Each motor lead of a robot joint passes through a 2 mm aluminium web in a 4 mm H9 hole, and ends in a bullet plug that must stand upright there, insulated from the web at 48 V. The plug's solder cup is Ø2.58 and 4 long, with a solder hole 2.6 above its lower end; the bare wire is 1.0 mm thick, comes from below and is soldered once the plug is in place. A circuit board is pushed onto the plug from above and can be pulled off again. The surroundings may reach 100 °C, and 1,500 are needed a year.

Soldering happens with the plug already seated, so the insulator must stand a soldering iron's heat close by. PTFE does, and it turns easily from rod in this quantity.

The body is Ø4.1, a 0.1 press in the 4 mm hole, and runs 2.15 below the rim, just through the 2 mm web. A cone to Ø3.6 over the next millimetre leads it in. The Ø4.8 rim rests on the web and takes the push when the board goes on.

The plug's cup presses into a Ø2.5 seat, 2 deep, which leaves the solder hole 0.6 above the rim and open to the iron. Below the seat, a Ø2 bore passes the wire and forms the step on which the cup stands. Mainly friction resists the pull when the board comes off, so that force has to be tested.

The model, in OpenSCAD:

```openscad
// Lead bush.

$fn = 96;

// a press-fit feed-through
bush_d = 4.1;
bush_bore = 2;
bush_rim_d = 4.8;
bush_rim_t = 1.5;
bush_seat_d = 2.5;
bush_seat_l = 2;
bush_grip = 2.15;
bush_tip_d = 3.6;
bush_tip_l = 1;

tip = -bush_grip - bush_tip_l;
seat = bush_rim_t - bush_seat_l;

// The section of a turned piece from its corners: [diameter, z].
module half_section(corners) {
    polygon([for (c = corners) [c[0] / 2, c[1]]]);
}

module bush() {
    rotate_extrude()
        half_section([
            [bush_bore, tip],
            [bush_tip_d, tip],
            [bush_d, -bush_grip],
            [bush_d, 0],
            [bush_rim_d, 0],
            [bush_rim_d, bush_rim_t],
            [bush_seat_d, bush_rim_t],
            [bush_seat_d, seat],
            [bush_bore, seat]
        ]);
}

bush();
```
